We need the airframe of a 22.5 g hovering toy, 200,000 a year; it spins anticlockwise (from above) at 1,200 rpm, guards a 112 mm propeller whose blades turn 2.6 to 8.6 mm above the floor, and cushions falls from 2.4 m. With heights from the floor and radii from the spin axis, a carrier flange 36.2 to 39.6 mm across presses up at 21.4 and a dome foot 38.6 to 41 mm across presses down at 40, with a 36 mm board and four 2.9 mm posts inside (radius 17, at 22.5, 146.25, 191.25 and 326.25 degrees). The dome's lug, 4.5 mm wide, lies in the hub's rim at 197 degrees, from 40 to 42 high and out to radius 23; the emitter's two 0.5 mm wires cross the rim at 208 degrees, and the receiver's three at 4 degrees. An emitter sleeve, 5.3 mm across and 8 long (radius 59.6, 184.5 degrees, mouth at 10), and a receiver hood, 4.3 (radial) x 8.1 x 4.5 mm (radius 59.9, -16 degrees, mouth at 9.5), look straight down past the blades, and the whole must stay within 150 mm across.

Low mass and a soft edge point to expanded polypropylene at 30 g/l: about 83 cm³ gives 2.5 g. Beads are fused by steam in a two-half mould, which 200,000 a year easily carries.

The ring is 135 mm outside, 16.5 high and rounded on top. Its bore narrows to 120 mm, 4 mm clear of the blades, and widens toward the floor, which also frees it from the tool. Two channels, open below, take sleeve and hood.

Six solid vanes carry the 47.2 mm hub. They rise at about 40 degrees at mid-span with the high edge leading, so the spin adds lift, and 1.5 mm blends soften their roots. The hub's lower face is at 21 and the dome's ledge at 40.4, so each clamping face squeezes the foam by 0.4 mm. Keyways 3 mm wide in the lower mouth fit round the posts, centre the body and take its torque.

The part in CadQuery (millimetres):

```python
"""Body."""

import math
import cadquery as cq

RING_D, RING_BORE, RING_BOTTOM, RING_TOP = 135, 120, 0, 16.5
RING_WAIST, RING_HALF = 11, (RING_D - RING_BORE) / 4  # the widest line
RING_FOOT, RING_FLARE = 1.4, 8  # radius under the bore, and the angle at which the bore opens toward it
RING_SECTION = [  # outward from the crest, and height
    (-3.05, 7), (-RING_HALF, RING_WAIST), (-3.5, 13.3), (-2.2, 15.5), (0, RING_TOP), (2.2, 15.5), (3.5, 13.3), (RING_HALF, RING_WAIST), (2.75, 6.6), (0.7, 2),
]
HUB_D, HUB_BOTTOM, HUB_TOP, HUB_ROUND = 47.2, 21, 41, 4.5
VANES, VANE_BLEND = 6, 1.5
VANE_FULLNESS, VANE_TAPER = 2.5, 0.25  # of the section, which is deeper at the nose than at the tail
VANE = [  # x; tail y, z; nose y, z; depth over and under the chord; camber of the underside
    (20, -2, 30.5, 7, 34.5, 4.5, 5, 1.5),
    (29, -8.5, 24.5, 8, 35, 6.5, 3, 2.5),
    (38, -13, 17, 8.5, 34.5, 7, 2, 2),
    (46, -14.5, 13, 8.5, 32, 8.5, 2, 3),
    (53, -13.5, 11.5, 8.5, 27, 10, 2, 3.5),
    (58.5, -11, 11.5, 9.5, 19, 12.5, 4, 2.5),
    (62.5, -8, 12, 10, 14, 11.5, 4, 0.5),
    (65, -5.5, 11.5, 8.5, 12, 8.5, 3.5, 0),
    (66.5, -3.5, 11, 5.5, 11, 2.5, 2, 0),
]
VENT_MARKS = [(34, -3), (37, 3), (40, 6), (44, 4), (47, -8), (51, 5), (53, -3), (56, 2), (59, -4), (61, 6)]  # x, y on each vane
VENT_MARK_R, VENT_MARK_H = 1.2, 0.25
RING_MARKS, RING_MARK_FIRST, RING_MARK_STEP, RING_MARK_AT = 4, 18, 9, RING_SECTION[5]  # on the ring's shoulder, between two vanes
DASHES, DASH_FIRST, DASH_STEP, DASH_L, DASH_W, DASH_DEPTH = 8, 14, 4.5, 4, 0.8, 0.25  # on the ring's crest, between two vanes
VANE_DASHES, VANE_DASH_L = [(27.5, 4.4), (31, 5), (34.5, 5.5)], 2.8  # x, y on each vane's crest
PIP_D, PIP_VANE, PIP_AT = 3.6, 5, (53.5, -12.5, 12)  # left by the mould on one vane's tail
FILL_D, FILL_Y, FILL_Z = 6, RING_D / 2 + 0.1, RING_WAIST + 0.2  # the round mark of the fill gun, at the ring's back
SEAT_Z, SEAT_PLAY = 40, 0.1
BAY_Z, MOUTH_D, KEYWAY_W, LEDGE_R = 24, 35.6, 3, 19.2
FOAM_DRAFT, FOAM_SQUEEZE = 1, 0.4  # the dome's screws draw the dome's foot and the carrier's flange each so far into the hub
DOME_D = 41
SLOT_STEP = 22.5
LUG_ANGLE = 197
LUG_W = 4.5
SCREW_R, SCREW_ANGLES = 17, [SLOT_STEP * k for k in (1, 6.5, 8.5, 14.5)]
PLAY = 0.1
LEAD_IN = 0.3
WALL = 0.6
DRAFT = 0.6
WIRE_D = 0.5
WIRE_BEND = 2
EMITTER_ANGLE, EMITTER_R, EMITTER_NOTCH = 184.5, 59.6, 208
RECEIVER_ANGLE, RECEIVER_R, RECEIVER_NOTCH = -16, 59.9, 4
NOTCH_W = 3
NOTCH_Z = 39.8
LED_FLANGE_D = 3.8
LED_FLANGE_T = 1
LED_LEAD_L = 1.8
SLEEVE_D = 5.3
SLEEVE_Z = 10
SLEEVE_L = 8
EMITTER_Z = SLEEVE_Z + SLEEVE_L - WALL - LED_FLANGE_T
EMITTER_TOP = EMITTER_Z + LED_FLANGE_T + LED_LEAD_L
RECEIVER_W = 3
RECEIVER_L = 6.8
HOOD_Z = 9.5
HOOD_H = 4.5
HOOD_W, HOOD_L, HOOD_TOP = RECEIVER_W + PLAY + 2 * WALL, RECEIVER_L + PLAY + 2 * WALL, HOOD_Z + HOOD_H


def polar(radius, angle, z=0):
    return cq.Vector(radius * math.cos(math.radians(angle)), radius * math.sin(math.radians(angle)), z)


def facing(radius, angle, z=0):
    """A place whose x points outward."""
    return cq.Location(polar(radius, angle, z), cq.Vector(0, 0, 1), angle)


ON_FLOOR = (True, True, False)


def lean(height, angle=DRAFT):
    return height * math.tan(math.radians(angle))


def fair(rows):
    """The rows, with one more on a smooth curve between each two."""
    before, after = ([3 * a - 3 * b + c for a, b, c in zip(*end)] for end in (rows[:3], rows[:-4:-1]))
    run, out = [before, *rows, after], [rows[0]]
    for four in zip(run, run[1:], run[2:], run[3:]):
        out += [[(9 * (b + c) - a - d) / 16 for a, b, c, d in zip(*four)], four[2]]
    return out


def vane_curve(start, x, tail_y, tail_z, nose_y, nose_z, over, under, camber, count):
    """Half of a rounded, cambered section that rises from tail to nose and stands upright at both; it starts so many degrees past the nose."""

    def point(turn):
        reach = (abs(math.cos(turn)) ** VANE_FULLNESS + abs(math.sin(turn)) ** VANE_FULLNESS) ** (-1 / VANE_FULLNESS)
        u, v = reach * math.cos(turn), reach * math.sin(turn)
        depth = (over * v if v > 0 else under * v + camber * abs(1 - u * u) ** 1.5 * (1 + u / 2)) * (1 + VANE_TAPER * u)
        return cq.Vector(x, (nose_y + tail_y + u * (nose_y - tail_y)) / 2, (nose_z + tail_z + u * (nose_z - tail_z)) / 2 + depth)

    step = math.pi / count
    turns = [math.radians(start) + k * step for k in range(count + 1)]
    ways = [(point(turn + step / 100) - point(turn - step / 100)) * 50 for turn in (turns[0], turns[-1])]
    return cq.Edge.makeSpline([point(turn) for turn in turns], ways, parameters=list(range(count + 1)), scale=False)


def vane_outline(*row):
    return cq.Wire.assembleEdges([vane_curve(start, *row, count) for start, count in ((-45, 10), (135, 12))])


def on_top(shape, x, y):
    """The point of the upper face over x, y, and its normal."""
    line = cq.Edge.makeLine(cq.Vector(x, y, 0), cq.Vector(x, y, HUB_TOP))
    point = max((vertex.Center() for vertex in line.intersect(shape).Vertices()), key=lambda hit: hit.z)
    spot = cq.Vertex.makeVertex(*point.toTuple())
    face = min(shape.Faces(), key=lambda f: f.distance(spot))
    return point, face.normalAt(point).normalized()


def vent_mark(point, normal):
    """A low round bump; the sphere's seam and poles lie under the surface."""
    centre = point - normal * (VENT_MARK_R - VENT_MARK_H)
    return cq.Workplane(cq.Plane(centre, normal * -1, normal.cross(cq.Vector(1, 0, 0)))).sphere(VENT_MARK_R).val()


def vane():
    """Solid, with the marks of the mould's steam vents on its upper face."""
    blade = cq.Solid.makeLoft([vane_outline(*row) for row in fair(VANE)])
    marks, dashes = ([on_top(blade, x, y) for x, y in spots] for spots in (VENT_MARKS, VANE_DASHES))
    part = cq.Workplane(obj=blade).union(cq.Workplane().newObject([vent_mark(*mark) for mark in marks]))
    run = dashes[-1][0] - dashes[0][0]
    for point, normal in dashes:
        plane = cq.Plane(point - normal * DASH_DEPTH, run - normal * run.dot(normal), normal)
        part = part.cut(cq.Workplane(plane).box(VANE_DASH_L, DASH_W, 1, centered=ON_FLOOR))
    return part.val()


def ring_marks():
    """Places on the ring's shoulder, and the way each faces."""
    outward, z = RING_MARK_AT
    angles = [360 / VANES * k + RING_MARK_FIRST + RING_MARK_STEP * i for k in range(VANES) for i in range(RING_MARKS)]
    return [(polar(RING_D / 2 - RING_HALF + outward, angle, z), polar(1, angle, 1).normalized()) for angle in angles]


def sensor_channels(grow=0):
    """In the ring's bore, so much larger all round: sleeve and hood go up them, and the sensors look down them; the emitter's wires leave by the slot."""
    sleeve = (
        cq.Workplane()
        .pushPoints([facing(EMITTER_R, EMITTER_ANGLE) * cq.Location(cq.Vector(), cq.Vector(0, 0, 1), 180)])
        .circle(SLEEVE_D / 2 + PLAY / 2 + grow)
        .extrude(SLEEVE_Z + SLEEVE_L + grow)
    )
    slot_w = LED_FLANGE_D + 2 * PLAY + 2 * grow
    slot = (
        cq.Workplane()
        .pushPoints([facing(EMITTER_R - 3, EMITTER_ANGLE)])
        .slot2D(5 + slot_w, slot_w)
        .extrude(EMITTER_TOP + WIRE_BEND + WIRE_D + grow)
    )
    hood = (
        cq.Workplane()
        .pushPoints([facing(RECEIVER_R, RECEIVER_ANGLE)])
        .rect(HOOD_W + PLAY + 2 * grow, HOOD_L + PLAY + 2 * grow)
        .extrude(HOOD_TOP + grow)
        .edges("|Z")
        .fillet(WALL)
    )
    return sleeve.union(slot).union(hood)


def make_body():
    outer, inner, hub = RING_D / 2, RING_BORE / 2, HUB_D / 2
    crest = (outer + inner) / 2
    seat, ledge, mouth = DOME_D / 2 + SEAT_PLAY, SEAT_Z + FOAM_SQUEEZE, MOUTH_D / 2

    # Ring: a round crest, a bore that opens downward, and an outside that tucks in toward the foot
    foot = inner + lean(RING_WAIST - RING_BOTTOM - RING_FOOT, RING_FLARE)
    heel = RING_FOOT * (1 - math.sqrt(0.5))
    ring = (
        cq.Workplane("XZ")
        .moveTo(foot, RING_BOTTOM + RING_FOOT)
        .spline(
            [(crest + r, z) for r, z in RING_SECTION] + [(foot + RING_FOOT, RING_BOTTOM)],
            tangents=[(0, 1), (-1, 0)],
            includeCurrent=True,
        )
        .threePointArc((foot + heel, RING_BOTTOM + heel), (foot, RING_BOTTOM + RING_FOOT))
        .close()
        .revolve(360, (0, 0, 0), (0, 1, 0))
        .rotate((0, 0, 0), (0, 0, 1), 180 / VANES)
    )

    # Hub and vanes
    core = (
        cq.Workplane("XY", origin=(0, 0, HUB_BOTTOM))
        .circle(hub)
        .extrude(HUB_TOP - HUB_BOTTOM)
        .faces("<Z").edges().fillet(HUB_ROUND)
        .faces(">Z").edges().fillet(0.5)
        .rotate((0, 0, 0), (0, 0, 1), 180 / VANES)
    )
    rim = ring.union(core)
    blade = vane()
    vanes = cq.Compound.makeCompound([blade.moved(facing(0, 360 / VANES * k)) for k in range(VANES)])

    def at_root(edge):
        """Whether the edge is one where a vane meets the ring or the hub."""
        middle = cq.Vertex.makeVertex(*edge.positionAt(0.5).toTuple())
        return all(shape.distance(middle) < 0.01 for shape in (rim.val(), vanes))

    body = rim.union(cq.Workplane(obj=vanes)).edges().filter(at_root).fillet(VANE_BLEND)

    # Marks of the mould
    body = body.cut(
        cq.Workplane("XY", origin=(0, 0, RING_TOP - DASH_DEPTH))
        .pushPoints([facing(crest, 360 / VANES * k + DASH_FIRST + DASH_STEP * i) for k in range(VANES) for i in range(DASHES)])
        .rect(DASH_W, DASH_L)
        .extrude(1)
    )
    body = body.union(
        cq.Workplane(cq.Plane(PIP_AT, (0, 1, 0), (0, 0, 1)))
        .sphere(PIP_D / 2)
        .rotate((0, 0, 0), (0, 0, 1), 360 / VANES * PIP_VANE)
    )
    body = body.union(cq.Workplane().newObject([vent_mark(*mark) for mark in ring_marks()]))
    body = body.union(
        cq.Workplane(cq.Plane((0, FILL_Y, FILL_Z), (0, 0, 1), (0, -1, 0)))
        .circle(FILL_D / 2)
        .extrude(RING_HALF)
    )

    # Bay of board and drive: a ledge all round carries the dome, and keyways in the mouth centre the posts and take their torque
    body = body.cut(
        cq.Workplane("XZ")
        .polyline([
            (0, HUB_BOTTOM), (mouth + LEAD_IN, HUB_BOTTOM), (mouth, HUB_BOTTOM + 1), (mouth + PLAY, BAY_Z - 1),
            (LEDGE_R - lean(ledge - BAY_Z, FOAM_DRAFT), BAY_Z), (LEDGE_R, ledge), (seat, ledge), (seat, HUB_TOP), (0, HUB_TOP),
        ])
        .close()
        .revolve(360, (0, 0, 0), (0, 1, 0))
        .rotate((0, 0, 0), (0, 0, 1), 180 / VANES)
    )
    body = body.cut(
        cq.Workplane("XY", origin=(0, 0, HUB_BOTTOM))
        .pushPoints([facing(SCREW_R - 1, angle) for angle in SCREW_ANGLES])
        .slot2D(2 + KEYWAY_W, KEYWAY_W)
        .extrude(BAY_Z - HUB_BOTTOM + 1)
    )

    # Notches in the rim for the dome's lug and the sensors' wires
    body = body.cut(
        cq.Workplane()
        .pushPoints([facing(seat + 1, LUG_ANGLE + 2, SEAT_Z)])
        .box(8, LUG_W + 2, 2, centered=ON_FLOOR)
    )
    body = body.cut(
        cq.Workplane()
        .pushPoints([facing(seat, EMITTER_NOTCH, NOTCH_Z), facing(seat, RECEIVER_NOTCH, NOTCH_Z)])
        .box(8, NOTCH_W, 3, centered=ON_FLOOR)
    )
    return body.cut(sensor_channels())


result = make_body()
```
